A caster's fork turns on a ring of balls under a fixed plate. This pin keeps fork and plate together when the trolley is lifted or its brake pedal is stamped on. Datum: the plate's mounting face, z towards the floor.

- Plate: hardened, 14.1 mm hole from z = 3 to 6.04. Behind it, a hollow 52 mm across is open to z = 0, where the trolley lies flat. The pin must not turn in the plate.
- Fork: 15.5 mm hole from z = 9.6 to 12.64. The balls centre the fork, so the pin must stay clear of it.
- Retaining washer: 12.2 mm hole, 3.04 mm thick, flat to 19 mm across. Its middle must rest at z = 13.94 within 0.2 mm, for that sets the swivel's play. It is never removed.
- The wheel passes beyond z = 25.
- Pull: 620 N, acting 15 mm off the axis.
- 100,000 a year.

At 100,000 a year a solid shouldered pin is best cold-headed, so I choose C10C wire, which is also soft enough to rivet. The shank is 14 mm, leaving 0.75 mm all round in the fork's hole.

The washer's height sets the play, so it should not depend on how hard the riveting tool presses. A shoulder at z = 13.94 carries it, and the 12 mm tail above is spun down to a head 19 mm across and 3.5 mm high. That ends at z = 20.5, clear of the wheel.

In the tail the pull gives 620 / 113 = 5 MPa, and its offset 620 x 15 / 170 = 55 MPa in bending, both low for this steel.

The lower head is 21 mm across and 2.7 mm high, so it stays 0.3 mm inside the mounting face. The plate is harder than the pin, so a knurl between z = 3 and 6.04 cannot bite in it. Instead its soft teeth, 14.5 mm across, are crushed in the 14.1 mm hole and hold the pin by friction. With equal friction at washer and hole, the pull calls for 620 x 15 / 7.05 = 1,320 N of grip, or 10 MPa over the hole's 135 mm2. Teeth crushed at 200 MPa over a quarter of it give 50 MPa, so the pin does not turn. The pin is zinc plated before assembly.

The model, in FreeCAD:

```python
"""Kingpin."""

import FreeCAD as App
import Part
from FreeCAD import Vector

plate_t = 3.04
bead_h = 3
ball_d = 4.76
plate_track, crown_track = 1.6, 0.8  # depths of the grooves, pressed in the plate and coined in the crown
pin_d, pin_head_d, pin_head_h, pin_set_d, pin_set_h, pin_edge = 14, 21, 2.7, 19, 3.5, 1
pin_knurl_d = 14.2  # the knurl is drawn plain; its soft teeth stand at 14.5 and are crushed in the plate's hole
pin_tail_d, swivel_play = 12, 0.3  # the retainer is riveted down on the shoulder under the tail, which sets the play
retainer_t = 3.04
retainer_dish = 1
fork_t = 3.04
dish_h = 1.2
ball_z = bead_h + plate_t - plate_track + ball_d / 2
crown_z = ball_z + ball_d / 2 - crown_track  # underside of the crown, at the track
floor_z = crown_z + dish_h + fork_t
retainer_z = floor_z + swivel_play


def kingpin_profile(upset=True):
    """Head, knurled seat in the plate, shank, shoulder, and the tail as riveted or as headed."""
    head_r, set_r, pin_r, tail_r = pin_head_d / 2, pin_set_d / 2, pin_d / 2, pin_tail_d / 2
    head_z, seat_z, shoulder_z = bead_h - pin_head_h, bead_h + plate_t, retainer_z + retainer_dish
    grip_z = shoulder_z + retainer_t
    shank = [(0, head_z), (head_r - pin_edge, head_z), (head_r, head_z + pin_edge), (head_r, bead_h), (pin_knurl_d / 2, bead_h),
             (pin_knurl_d / 2, seat_z), (pin_r, seat_z + pin_edge / 2), (pin_r, shoulder_z), (tail_r, shoulder_z)]
    if upset:
        top_z = grip_z + pin_set_h
        return shank + [(tail_r, grip_z), (set_r, grip_z), (set_r, top_z - pin_edge), (set_r - pin_edge, top_z), (0, top_z)]
    top_z = grip_z + (pin_set_h * set_r ** 2 - set_r * pin_edge ** 2) / tail_r ** 2
    return shank + [(tail_r, top_z), (0, top_z)]


upset = True

points = [Vector(r, 0, z) for r, z in kingpin_profile(upset)]
profile = Part.Face(Part.makePolygon(points + points[:1]))
kingpin = profile.revolve(Vector(0, 0, 0), Vector(0, 0, 1), 360)

result = kingpin
Part.show(result)
```
